- Turns a soft six-vane metering rotor in the floor of a treat hopper, and keeps dry treats of 8 to 12 mm moving towards it.
- Datum: hopper floor's upper face, on the vertical axis; mm.
- Below: a steel hexagon, 7 across flats, from z −2 to 4, turned by a motor at 20 rpm, 0.25 N m, 0.4 at peak.
- The floor is 2 thick, with a round hole of 12.4.
- The rotor stands 0.3 above the floor, is 13 high and 22 across its hub, and has a hexagonal bore of 12.7 across flats.
- Behind the axis: a wiper's face at 6 from z 14 to 45, notched round the axis up to z 19. From z 45, 9.5 behind the axis, a ramp climbs back at 45° to the hopper's wall; the throat lies in front of the wiper.
- Hopper: 60 bore, 97 high.
- Owners lift it out and wash it, and put it back without looking.
- Food contact.
- 10,000 a year.

Washing, food contact and running dry in a plastic floor all suit food-grade acetal. One moulding serves as journal, drive and stirrer.

The foot is 11.6 mm across and runs in the floor's hole with 0.4 mm of room a side. Its hexagonal socket has a wide lead-in and simply drops over the driver, at the latest after a sixth of a turn. Above it a hexagon of 13 mm across flats stretches the rotor's bore slightly, so the rotor is driven and stays on.

A cone covers the rotor's hub, so that treats slide off it into the pockets. From it rises a 4.4 mm stem with two flat blades. The lower is 10 mm wide and clears the wiper by 0.8 mm as it turns. The upper is 14 mm wide, at z 62 to 72, and breaks bridges higher up. Both lie in one plane, where the mould parts. A slide from below forms the socket.

CAD program (CadQuery, mm):

```python
"""Rotor spindle. It runs in the hopper's floor, sheds treats from its cone into the pockets, and stirs them in the throat and over the ramp."""

import math
import cadquery as cq

DRAFT, LEAST_DRAFT = 1.0, 0.6
ROTOR_HUB_R = 11
ROTOR_H = 13
ROTOR_LIFT = 0.3
SPINDLE_AF, SPINDLE_D, STEM_D, CONE_H = 13, 11.6, 4.4, 8
STIRRERS, STIRRER_T = [(10, 15, 28), (14, 62, 72)], 2.6  # width, foot and top of each blade
DRIVER_AF = 7
DRIVER_H = 6
DRIVER_Z = -2
DOWN = cq.Vector(0, 0, -1)


def lean(length, draft=DRAFT):
    return length * math.tan(math.radians(draft))


def post(tip, way, d, length, draft=DRAFT):
    """A drafted boss, d across at its tip, that widens along way into its wall."""
    return cq.Solid.makeCone(d / 2, d / 2 + lean(length, draft), length, cq.Vector(*tip), way)


VANE_TOP = ROTOR_LIFT + ROTOR_H


def spindle_socket():
    """It drops over the driver, at the latest when the motor has turned a sixth."""
    foot, top = DRIVER_Z - 0.4, DRIVER_Z + DRIVER_H
    return (
        cq.Workplane("XY", origin=(0, 0, foot))
        .polygon(6, (DRIVER_AF + 2 * 0.17) / math.cos(math.pi / 6))
        .extrude(top - foot, taper=LEAST_DRAFT)
        .union(cq.Solid.makeCone(SPINDLE_D / 2 - 0.8, DRIVER_AF / 2 - 0.5, 2, cq.Vector(0, 0, foot)))
        .union(post((0, 0, VANE_TOP + 2), DOWN, DRIVER_AF - 1.2, VANE_TOP + 3 - top))
        .union(cq.Solid.makeCone(DRIVER_AF / 2 - 0.6, 1, CONE_H - 2.5, cq.Vector(0, 0, VANE_TOP + 2)))
    )


foot, cone, top = DRIVER_Z - 0.4, VANE_TOP + 1, STIRRERS[-1][2]
spindle = (
    cq.Workplane("XZ")
    .polyline([
        (0, foot), (SPINDLE_D / 2, foot), (SPINDLE_D / 2, VANE_TOP), (ROTOR_HUB_R - 0.2, VANE_TOP), (ROTOR_HUB_R - 0.2, cone), (STEM_D / 2, VANE_TOP + CONE_H),
        (STEM_D / 2, top - 2), (0, top - 2),
    ])
    .close()
    .revolve(360, (0, 0, 0), (0, 1, 0))
)

hexagon = (
    cq.Workplane("XY", origin=(0, 0, ROTOR_LIFT))
    .polygon(6, SPINDLE_AF / math.cos(math.pi / 6))
    .extrude(ROTOR_H)
    .rotate((0, 0, 0), (0, 0, 1), 90)
)
spindle = spindle.union(hexagon)

for wide, low, high in STIRRERS:
    blade = (
        cq.Workplane("XY")
        .box(STIRRER_T, wide, high - low)
        .edges("|X")
        .fillet(3)
        .translate((0, 0, (low + high) / 2))
    )
    spindle = spindle.union(blade)

result = spindle.cut(spindle_socket())
```
